A white signal lamp shines through the front left corner of a truck's aluminium skirt. Its window needs a cover that hides the separate LEDs and continues the skirt's surface.

- The skirt is 3 mm thick, with an outside corner radius of 42 mm. Its side face is 397 mm from the truck's centre plane.
- From the centre plane outward, the window starts at 150 mm, where it is 58 mm high. Its top rises to 83 mm high at 350 mm, then stays level round the corner.
- It ends on the side, 84 mm behind the front face. The lower edge is level, and the inner end has 3 mm corner radii.
- The LED board is 13 mm behind the cover.
- No screws may show. Allow for a temperature change of 30 °C.
- 200 a year.

Opal acrylic spreads the light of LEDs only 13 mm away, and one curved piece avoids a joint at the corner. At 200 a year I cut it from flat 3 mm sheet by laser and bend it hot over a simple form; a mould would cost too much for so few.

The thickness and 42 mm outside radius match the skirt, so the surfaces are flush. While the glue sets, the lens stands on 1.5 mm spacers on the window's lower edge; they are then drawn out and their places filled.

A 1.5 mm gap runs along every edge. Acrylic expands about 47 millionths per °C more than aluminium. The bent lens is stiff, so each arm grows from the corner: over 30 °C the 245.5 mm front arm gains 0.35 mm and the 82.5 mm side arm 0.12 mm. A 0.3 mm gap at the inner end would be 0.05 mm too small even when empty, and a lens standing directly on the lower edge would leave no thickness of glue there to give way. The glue must stay elastic to allow this movement: 0.35 mm is 23% of its thickness, so a neutral-curing silicone that suits acrylic and is rated for 25% movement will do.

CAD program (build123d, mm):

```python
"""Left lens. x runs back from the skirt's front face, y from the truck's centre plane (the left side is negative), z up from the floor."""

from functools import cache
from build123d import *

base_y = 400
skin_t = 3
tower_y = 397
tower_r = 42
seam_x = 264
lamp_y, lamp_x, lamp_z, lamp_inner_z = 150, 84, (197, 280), 255


def outline(points):
    """A polygon; a third number at a point rounds that corner."""
    with BuildSketch() as sketch:
        Polygon(*[p[:2] for p in points], align=None)
        for u, v, r in (p for p in points if len(p) > 2):
            fillet(sketch.vertices().sort_by_distance((u, v, 0))[0], r)
    return sketch.sketch


def bent(path, t, r):
    """The section of a bent sheet that lies left of the path; r is the inside radius, or one for each bend."""
    points = [Vector(p) for p in path]
    normals = [Vector(0, 0, 1).cross((b - a).normalized()) for a, b in zip(points, points[1:])]
    radii = r if isinstance(r, tuple) else (r,) * len(path)
    near, far = [path[0]], [tuple(points[0] + normals[0] * t)[:2]]
    for point, a, b, radius in zip(points[1:], normals, normals[1:], radii):
        left = a.cross(b).Z > 0
        near.append((point.X, point.Y, radius + t * left))
        far.append((*tuple(point + (a + b) * (t / (1 + a.dot(b))))[:2], radius + t * (not left)))
    return outline([*near, path[-1], tuple(points[-1] + normals[-1] * t)[:2], *reversed(far)])


seam_flat_y = tower_y - tower_r


def lamp_window(s, gap=0):
    """A corner lamp as seen from the front; the lens is clear of every edge by gap."""
    far = base_y + 10
    return outline([(s * (lamp_y + gap), lamp_z[0] + gap, 3), (s * far, lamp_z[0] + gap), (s * far, lamp_z[1] - gap), (s * (seam_flat_y - 5), lamp_z[1] - gap), (s * (lamp_y + gap), lamp_inner_z - gap, 3)])


def skirt_plan():
    return bent([(seam_x, tower_y), (0, tower_y), (0, -tower_y), (seam_x, -tower_y)], skin_t, tower_r - skin_t)


@cache
def make_left_lens():
    gap = 1.5  # elastic glue fills it and takes the acrylic's growth
    with BuildPart() as lens:
        with BuildSketch(Plane.XY.offset(lamp_z[0])):
            add(skirt_plan())
        extrude(amount=lamp_z[1] - lamp_z[0])
        with BuildSketch(Plane.YZ):
            add(lamp_window(-1, gap))
        extrude(amount=lamp_x - gap, mode=Mode.INTERSECT)
    return lens.part


result = make_left_lens()
```
